The rear wall closes the dry valve housing of an underwater crawler. Measure x from the centreline and z from the floor.

- The housing's outside is 610 mm wide from z 340 to 455, narrows to 350 at z 545, and is 356 wide from z 340 down to 190. Its sheets butt against the wall and must seal.
- 10 m of water outside, air inside.
- It carries four hose unions for the travel motors, which must leave near the top, and three supply unions. All have 25 mm collars. Hose nuts are 27 mm across flats, coupler nuts 32.
- It also carries an M22 connector, an M8 earth bolt and a relief-valve boss with a 32 mm spigot.
- Below z 268 the outside is taken by a tow lug at x 0 and brackets at x ±165.
- 30 a year.

Pressure sets the thickness. Taken as a clamped plate of 610 × 355 mm, the wall sees about 0.48 × 0.1 × (355/8)² = 95 MPa at 8 mm. At 4 mm it would be four times that, past the yield of 304.

It is a flat plate with many round holes, so it is laser-cut from stainless 304, which welds to the housing and needs no paint. The edges are broken, as hands reach in here.

The outline is flush with the housing, with 4 mm corners. The four travel unions stand in a row at z 505, 50 mm apart, which leaves 19 mm between the corners of their nuts for a spanner. The three supply unions and the connector take the corners of a rectangle at x ±125, z 305 and 400, above the brackets. Union holes are 25.3 mm and the boss's hole is 32.3, a close fit for welding.

CAD program (build123d, mm):

```python
"""Rear wall, drawn flat as seen from inside the housing: y is the height above the floor, and z runs through the plate from its outer face."""

from build123d import *

CLEAR = {3: 3.4, 5: 5.5, 6: 6.6, 8: 9, 10: 11, 12: 13.5, 16: 16.4}
SHEET = 4
WALL_T = 8
HULL_W, HULL_Z, BODY_W, SPONSON_Z, SHOULDER_Z, ROOF_W, ROOF_Z = 356, 190, 610, 340, 455, 350, 545
HULL_LINE = [(BODY_W / 2 - SHEET, SPONSON_Z), (HULL_W / 2, SPONSON_Z), (HULL_W / 2, HULL_Z), (-HULL_W / 2, HULL_Z), (-HULL_W / 2, SPONSON_Z), (SHEET - BODY_W / 2, SPONSON_Z)]
SHELL_LINE = [(-BODY_W / 2, SPONSON_Z), (-BODY_W / 2, SHOULDER_Z), (-ROOF_W / 2, ROOF_Z), (ROOF_W / 2, ROOF_Z), (BODY_W / 2, SHOULDER_Z), (BODY_W / 2, SPONSON_Z)]
UNION_D = 25
PLUG_HOLE = 22.4
REAR_UNIONS, CONNECTOR_AT, EARTH_AT = [(-125, 400), (-125, 305), (125, 305)], (125, 400), (200, 400)  # drain, pressure, return
TRAVEL_UNIONS = [(k * 50 - 75, 505) for k in range(4)]
BOSS_SPIGOT = 32
RELIEF_AT = (-200, 470)


def outline(points):
    """A polygon; a third number rounds that corner."""
    with BuildSketch() as shape:
        Polygon(*[p[:2] for p in points], align=None)
        for p in points:
            if len(p) > 2:
                fillet(shape.vertices().sort_by_distance((*p[:2], 0))[0], p[2])
    face = shape.sketch.face()
    return Sketch([face if face.normal_at().Z > 0 else -face])


CUT = Mode.SUBTRACT
holes = [(at, UNION_D + 0.3) for at in REAR_UNIONS + TRAVEL_UNIONS] + [(CONNECTOR_AT, PLUG_HOLE), (EARTH_AT, CLEAR[8]), (RELIEF_AT, BOSS_SPIGOT + 0.3)]

with BuildPart() as wall:
    with BuildSketch():
        add(outline([(*p, 4) for p in SHELL_LINE + HULL_LINE[1:-1]]))
        for at, d in holes:
            with Locations(at):
                Circle(d / 2, mode=CUT)
    extrude(amount=WALL_T)

result = wall.part
```
